Hold a drone's video transmitter softly in its tail bay. 3,000 a year.

Datum: centre of a 20 mm square of M2 holes in the floor; Y forward, Z up from the floor. The roof is at Z 22.
- Transmitter: 30.5 wide, 32.5 long, 14.5 high, 28 g, centred at Y 0.8. It gives off 16 W and sees 86 m/s².
- Its side has a USB-C socket at mid-length, 5.5 mm above its underside; the plug is 12.35 x 6.5 mm. A card slot 11.5 mm wide lies over the socket, 10 mm above the underside.
- Six 0.8 mm wires run beneath it from back to front.
- A 20 mm battery strap crosses over it at mid-length.
- Round posts, 5 mm across, stand at (±12.3, 19.9) and (±12.3, -19.6). Sleeves 8 mm across fill the rear pair up to Z 18.5.

The transmitter goes in on the bench, and the whole is then lowered into the bay before the roof is fitted.

The transmitter must be gripped, cooled and still slide in, so I mould an open frame in TPU. Two walls about 2.5 mm thick pinch it by 0.17 mm a side at its foot. A lead-in opens the rear, and stops catch its front corners.

Four bosses lift it 4 mm, which makes room for the wires. Each boss also holds an M2 nut in a pocket, with 1.5 mm of TPU under it. The transmitter's top is then at Z 18.5, level with the sleeves. Four eyes, 3.5 mm thick, fill the height from there to the roof; they slip over the posts, tie the walls and keep the unit down.

Each wall has a port, 15 mm wide at its foot for the plug and 23 mm at the top for the strap. Ports and open middle let air through, though cooling at 16 W is to be tested. All openings draw up or down, so the mould needs no slides.

The model, in build123d:

```python
"""Video cradle. The brief's datum lies at Y -50.4 here; X and Z are the same.
The video unit slides in from behind, between two walls that pinch it, on four bosses that hold it clear of the harness.
Four eyes lie on its corners, under the roof, and tie the walls to the four posts.
The bosses and the tie run out square to the ends of the well"""

import math
from build123d import *

REAR_BAY = 22  # from the floor to the roof
DRAFT = 1
CORE_DRAFT = 0.5  # on faces that grip
SHUT_OFF = 3  # on faces that run on to where a mould shuts steel on steel
M2_CLEAR = 2.2
SNUG = 0.05  # round a post in its eye
LEAD_IN = 0.4
SQUEEZE = 0.2  # of a TPU seat, on each side
MID_POST = (12.3, -30.5)
TAIL_POST = (12.3, -70)
BAY_Y, BAY_SQUARE = -50.4, 20  # 20 x 20 video unit pattern, M2
POST_D = 5
UNIT_W = 30.5
UNIT_H = 14.5
UNIT_Y = -49.6
CRADLE_X, CRADLE_END_Y = 17.9, -70.2
BOSS_H = 4
EYE_Z = BOSS_H + UNIT_H  # underside of the four eyes, which fill the gap between the unit and the roof
CRADLE_SIDE = [(8.3, -74, 3.8), (16.3, -74, 3.4), (16.3, CRADLE_END_Y, 0), (CRADLE_X, CRADLE_END_Y, 1),
               (CRADLE_X, -26.5, 4.4), (8.3, -26.5, 3)]
WELL_REAR, WELL_FRONT = -64.2, -36.6  # between these it is open to the air above
REAR_ROOM = [(0, -78, 0), (19, -78, 0), (19, -70.1, 0), (16.4, -70.1, 0), (16.4, -69, 0), (15.3, -66.9, 0),
             (15.3, WELL_REAR, 0), (0, WELL_REAR, 0)]  # under the rear eyes: leads the unit in
FRONT_ROOM = [(0, WELL_FRONT, 0), (15.3, WELL_FRONT, 0), (15.3, -34.8, 0), (13.9, -33.4, 0), (15.4, -31.6, 0), (15.4, -29.5, 0),
              (19, -29.5, 0), (19, -22, 0), (0, -22, 0)]  # under the front eyes: stops the unit by its corners
LEDGE_X, BOSS_R = 10.6, 3.4
CRADLE_TIE_Y, CRADLE_TIE_W, LEDGE_T = -39.2, 3.6, 1.8
PORT_W, PORT_Z = 15, 6  # at its foot; passes the card and a USB-C plug of 12.35 x 6.5
PORT_TOP_W = 23  # passes the rear battery strap, 20 wide, above the unit
NUT_POCKET_AF, NUT_POCKET_Z = 4.1, 1.5  # for ISO 4032 M2


def contour(corners):
    """A face inside the corners, each rounded by its radius."""
    points = [Vector(x, y) for x, y, _ in corners]
    if sum(a.cross(b).Z for a, b in zip(points, points[1:] + points[:1])) < 0:
        return contour(corners[::-1])
    with BuildSketch() as face:
        with BuildLine():
            ends = []
            for before, corner, after, (*_, radius) in zip(points[-1:] + points, points, points[1:] + points[:1], corners):
                come, go = (corner - before).normalized(), (after - corner).normalized()
                reach = radius * math.tan(math.radians(come.get_angle(go)) / 2)
                ends.append((corner - come * reach, corner + go * reach, come))
                if radius:
                    TangentArc(*ends[-1][:2], tangent=come)
            for (_, start, _), (end, _, come) in zip(ends[-1:] + ends, ends):
                assert (end - start).dot(come) > 0.01, f"two radii overlap at {end}"
                Line(start, end)
        make_face()
    return face.sketch


def drafted(sketch, height, angle=DRAFT):
    """The sketch drawn out along Z, narrowing as it goes."""
    bodies = []
    for face in sketch.faces():
        with BuildPart() as body:
            extrude(face, amount=height, dir=(0, 0, 1))
            draft(body.faces() - body.faces().filter_by(Plane.XY), Plane(face.center(), z_dir=(0, 0, height)), angle)
        bodies.append(body.part)
    return bodies


def lean(height, angle=DRAFT):
    return height * math.tan(math.radians(angle))


def mirrored(corners):
    return [(-x, y, radius) for x, y, radius in reversed(corners)]


def across(half):
    """The whole of an outline that is symmetric about the centreline."""
    return [c for c in half if c[0] or c[2]] + [c for c in mirrored(half) if c[0]]


def pair(*points):
    return [(side * x, y) for x, y in points for side in (1, -1)]


def four(x, y, centre_y=0):
    return pair((x, centre_y + y), (x, centre_y - y))


BAY_SCREWS = four(BAY_SQUARE / 2, BAY_SQUARE / 2, BAY_Y)


def cradle_well():
    """The open middle of the cradle, and the port in each of its walls."""
    with BuildPart(mode=Mode.PRIVATE) as ports:
        with BuildSketch(Plane.YZ):
            add(contour([(UNIT_Y - PORT_W / 2, PORT_Z, 1), (UNIT_Y + PORT_W / 2, PORT_Z, 1),
                         (UNIT_Y + PORT_TOP_W / 2, REAR_BAY, 0), (UNIT_Y - PORT_TOP_W / 2, REAR_BAY, 0)]))
        extrude(amount=CRADLE_X + 2, both=True)
        split(bisect_by=Plane((CRADLE_X + 1, 0, PORT_Z), z_dir=(-1, 0, lean(1, SHUT_OFF))))
        split(bisect_by=Plane((-CRADLE_X - 1, 0, PORT_Z), z_dir=(1, 0, lean(1, SHUT_OFF))))
    with BuildPart() as well:
        with BuildSketch():
            with Locations((0, (WELL_REAR + WELL_FRONT) / 2)):
                Rectangle(UNIT_W - 2 * SQUEEZE, WELL_FRONT - WELL_REAR)
        extrude(amount=REAR_BAY)
        draft(well.faces().filter_by(Axis.X), Plane.XY, -CORE_DRAFT)
        draft(well.faces().filter_by(Axis.Y), Plane.XY.offset(EYE_Z), -SHUT_OFF)
        add(ports.part)
    return well.part


def cradle_rooms():
    """What is clear under the cradle's eyes. Each room meets the well face to face."""
    rooms = []
    for half, toward_well in ((REAR_ROOM, -1), (FRONT_ROOM, 0)):
        with BuildPart() as room:
            add(drafted(Plane.XY.offset(EYE_Z) * contour(across(half)), -EYE_Z, -DRAFT))
            draft(room.faces().sort_by(Axis.Y)[toward_well], Plane.XY.offset(EYE_Z), SHUT_OFF)
        rooms.append(room.part)
    return rooms


with BuildPart(mode=Mode.PRIVATE) as boss:
    with BuildSketch(mode=Mode.PRIVATE) as foot:
        SlotCenterPoint((0, BOSS_R / 2), (0, 0), 2 * BOSS_R)
    add(drafted(foot.sketch, BOSS_H))
    chamfer(boss.faces().sort_by(Axis.Z)[-1].edges(), LEAD_IN)
with BuildPart() as part:
    add(drafted(Plane.XY.offset(REAR_BAY) * contour(CRADLE_SIDE), -REAR_BAY))
    add(cradle_well(), mode=Mode.SUBTRACT)
    with Locations(*[Pos(*post, EYE_Z) * Rot(180, 0, 0) for post in (MID_POST, TAIL_POST)]):
        Cylinder(POST_D / 2 + SNUG, 2 * (REAR_BAY - EYE_Z), align=(Align.CENTER, Align.CENTER, Align.MAX), mode=Mode.SUBTRACT)
        Cone(POST_D / 2, POST_D / 2 + LEAD_IN, LEAD_IN, align=(Align.CENTER, Align.CENTER, Align.MAX), mode=Mode.SUBTRACT)
    with BuildSketch():
        with Locations((LEDGE_X, BAY_Y)):
            Rectangle(UNIT_W / 2 + 1 - LEDGE_X, BAY_SQUARE + BOSS_R, align=(Align.MIN, Align.CENTER))
    extrude(amount=LEDGE_T, taper=DRAFT)
    with Locations(*[Pos(*screw) * Rot(0, 0, turn) for screw, turn in zip(BAY_SCREWS[::2], (0, 180))]):
        add(boss.part)
    mirror(about=Plane.YZ)
    with BuildSketch():
        with Locations((0, CRADLE_TIE_Y)):
            Rectangle(BAY_SQUARE, CRADLE_TIE_W)
    extrude(amount=LEDGE_T, taper=DRAFT)
    add(cradle_rooms(), mode=Mode.SUBTRACT)
    with Locations(*BAY_SCREWS):
        Hole(M2_CLEAR / 2)
    with BuildSketch(Plane.XY.offset(NUT_POCKET_Z)):
        with Locations(*BAY_SCREWS):
            RegularPolygon(NUT_POCKET_AF / 2, 6, major_radius=False)
    extrude(amount=BOSS_H, mode=Mode.SUBTRACT)

result = part.part
```
